A motor's power lead must not be pulled out of its outlet cover by a 50 N tug. This part is the lower half of the grip, standing on the flat housing under the cover.

Measure x along the lead from the cover's middle, toward the exit. The lead is 5 mm across, rubber jacketed, with its axis 4.2 mm above the housing. The cover carries the upper half: a jaw with a 4.1 mm round groove on the same axis, coming down to 4.3 mm above the housing when the cover is screwed on. The cover's front wall is at x = 7.25 at the housing, leaning 1° inward as it rises, with a soft gasket in its lowest 1.2 mm, and its side walls are 6.5 mm either side of the lead. Two screw bosses end at x = 1.9, near the side walls. A rubber grommet, 7.7 mm wide, fills the middle from x = 6.75 to the wall. Behind the grip the lead's cores go down through a 6 mm hole in the housing, centred at x = 1.5; its rubber collar stands 0.8 mm high and ends at x = 4.5. The space is dry and warm. We'll use 50,000 a year.

The tug has to end on something hard, and the grommet in front is soft. So the saddle grips behind the grommet and reaches past it on both sides.

A bridge 2.2 mm long, from x = 4.55 to 6.75, carries a half-round groove of 4.1 mm. With the jaw it necks the 5 mm lead by 0.9 mm. Under the groove 2.15 mm of plastic remains. The top is flush with the lead's axis at 4.2 mm, so the jaw closes with 0.1 mm to spare and squeezes the lead, not the saddle.

Two wings, 2.2 mm thick and 5 mm long, run from x = 2.1 to 7.1. A pull brings them onto the front wall after about 0.08 mm; a push brings them onto the screw bosses. Between their 0.6 mm corner radii the flat ends are 1 mm wide. Their draft and the wall's set the faces 2° apart, so they meet at the top edge first. At 60 MPa, which warm glass-filled nylon bears, 50 N needs about 0.8 mm²: a strip 0.4 mm high on each wing, which the edge makes by giving about 0.015 mm.

Glass-filled nylon is stiff enough for this. The saddle is moulded with its parting at the top and 1° of draft downward, and needs no screw.

The model, in FreeCAD:

```python
"""Cord saddle. Stands on the housing. With the outlet's jaw it necks the lead by 0.9; its wings bear on the outlet's hard wall and screw bosses"""

import math

import FreeCAD as App
import Part
from FreeCAD import Vector

DRAFT = 1
POWER_OUTLET = dict(length=18.5, width=17, corner=1, screws=((-1.2, 6.3), (-1.2, -6.3)), offset=0, lead=5)
OUTLET_WALL = 2
LEAD_H = 4.2
GROMMET_L = 2.5
GRIP_D, GRIP_L, GRIP_END = POWER_OUTLET["lead"] - 0.9, 2.2, POWER_OUTLET["length"] / 2 - GROMMET_L
WING_AT = 4
WING_T = 2.2
WING_L = 5
WING_R = 0.6


def wing_outline(x_max, y_mid, z, inset):
    """The wing's rounded rectangle at height z, drawn in by inset."""
    x0, x1 = x_max - WING_L + WING_R, x_max - WING_R
    y0, y1 = y_mid - WING_T / 2 + WING_R, y_mid + WING_T / 2 - WING_R
    corners = [(x1, y1, 0), (x0, y1, 90), (x0, y0, 180), (x1, y0, 270)]
    arcs = [
        Part.makeCircle(WING_R - inset, Vector(x, y, z), Vector(0, 0, 1), angle, angle + 90)
        for x, y, angle in corners
    ]
    edges = []
    for arc, following in zip(arcs, arcs[1:] + arcs[:1]):
        edges.append(arc)
        edges.append(Part.makeLine(arc.valueAt(arc.LastParameter), following.valueAt(following.FirstParameter)))
    return Part.Wire(edges)


inset = LEAD_H * math.tan(math.radians(DRAFT))
wall = POWER_OUTLET["length"] / 2 - OUTLET_WALL - 0.15

# The grip narrows towards z = 0; its ends lie inside the wings
grip_y = WING_AT + WING_T / 2
profile = Part.makePolygon([
    Vector(GRIP_END - GRIP_L + inset, -grip_y, 0),
    Vector(GRIP_END - inset, -grip_y, 0),
    Vector(GRIP_END, -grip_y, LEAD_H),
    Vector(GRIP_END - GRIP_L, -grip_y, LEAD_H),
    Vector(GRIP_END - GRIP_L + inset, -grip_y, 0),
])
grip = Part.Face(profile).extrude(Vector(0, 2 * grip_y, 0))

wings = []
for side in (1, -1):
    y = side * (WING_AT + WING_T / 2)
    wings.append(Part.makeLoft([wing_outline(wall, y, 0, inset), wing_outline(wall, y, LEAD_H, 0)], True, True))

saddle = grip.multiFuse(wings).removeSplitter()

bore = Part.makeCylinder(
    GRIP_D / 2, 3 * GRIP_L, Vector(GRIP_END - 1.5 * GRIP_L, 0, LEAD_H), Vector(1, 0, 0)
)

result = saddle.cut(bore)
Part.show(result)
```
